In a robot's forearm the wrist turns between two cheeks. A reducer carries it on one side. On the other, a hardened hollow stub on the wrist needs a support that is sealed against coolant.

Measure z outward from the seat in the cheek, and angles from outside.
- Cheek: 52 H7 hole from z −5 to 0, then a recess 80.4 mm wide and 7 mm deep. Six M3 threads on a 74 mm circle, from 15° every 60°; a 3 mm pin at 180°.
- Stub: 35 mm outside, ending at z 5; motor leads come out of it.
- Bearing 35 × 44 × 5, with a thin outer ring; its inner ring slides on the stub.
- Lip seal 35 × 44 × 4, on the wrist's side.
- A cover's gasket seats at z 7; three M3 cover screws enter on the same circle at 0°, 90° and 270°.
- 200 N radial, 83 rpm.
- Yearly need: 1,500.

The stub already provides the running track, so bearing and seal both go inside this hub, in one bore of 43.99 mm. It is turned from 6061-T6 bar in one chucking with the pilot, then drilled, and anodised with the bore plugged: a 10 µm film would take about 0.01 mm off its diameter and double the press on the bearing.

- **Fit:** the bore is 0.01 mm under the bearing's 44 mm. A heavier press would squeeze its thin outer ring.
- **Order in the bore:** the seal fills z −5 to −1 and the bearing z −0.5 to 4.5, against a shoulder. The shoulder's 41 mm opening leaves 3 mm round the stub.
- **Pilot:** 51.97 mm, with an O-ring groove 1.15 mm deep. The wall between groove and bore is (49.7 − 43.99)/2 = 2.9 mm.
- **Flange:** 80 mm across and 7 mm thick, flush with the cover's seat. It has six clearance holes, a pin hole, and three threads for the cover's screws.

The model, in CadQuery:

```python
"""Support hub 5."""

import math
import cadquery as cq

LEAD = 0.5
FIT = 0.03
CLEAR = {2.5: 2.9, 3: 3.4, 4: 4.5, 5: 5.5, 10: 11}

# Flat reducer 17
ring, ring_t = 80, 7
pcd, m = 74, 3

# The joint, by distances from the middle plane: covers' seat, cheeks' inside
seat, gap = 44, 32
bearing = (35, 44, 5)
seal = 4
neck = 52
hub_bore, hub_start = 41, 45
heads = (90, 180, 270)  # the angles of the cover screws that go into ring and hub
O_GROOVE = (2, 1.15)
THIN_RACE_GRIP = 0.01  # the bearing round that stub stands with the hub, and its thin outer ring bears only a light fit (K6)


def circle(d, n, start=0):
    return polar(d, [start + 360 * k / n for k in range(n)])


def polar(d, angles):
    return [(d / 2 * math.cos(math.radians(a)), d / 2 * math.sin(math.radians(a))) for a in angles]


def flipped(points):
    return [(-a, b) for a, b in points]


def turned(profile):
    """A round body about z from its profile (diameter, z)."""
    return cq.Workplane("XZ").polyline([(d / 2, z) for d, z in profile]).close().revolve(360, (0, 0), (0, 1))


def hub_shape():
    """Pilot with O-ring groove, and flange. Round a stub, seal and bearing lie in the bore (K6)."""
    wall, top, pilot = gap - (seat - ring_t), ring_t, neck - FIT
    outside = [(pilot - 1, wall), (pilot, wall + LEAD), (pilot, 0), (ring, 0), (ring, top - LEAD), (ring - 1, top)]
    race, shoulder = bearing[1] - THIN_RACE_GRIP, wall + seal + 0.5 + bearing[2]
    bore = [(race + 1, wall), (race, wall + LEAD), (race, shoulder), (hub_bore, shoulder), (hub_bore, top - LEAD), (hub_bore + 1, top)]
    d, z = neck, -1 - O_GROOVE[0]
    groove = [(d + 1, z), (d + 1, z + O_GROOVE[0]), (d - 2 * O_GROOVE[1], z + O_GROOVE[0]), (d - 2 * O_GROOVE[1], z)]
    return turned(outside + bore[::-1]).cut(turned(groove))


def drilled(points, d, depth):
    return cq.Workplane("XY").pushPoints(points).circle(d / 2).extrude(depth)


hub = (
    hub_shape()
    .cut(drilled(flipped(circle(pcd, 6, hub_start)), CLEAR[m], ring_t))
    .cut(drilled(flipped(polar(pcd, heads)), m, ring_t))  # tapped through, for the cover
    .cut(drilled(flipped(polar(pcd, [0])), m, ring_t))  # reamed
)

result = hub
```
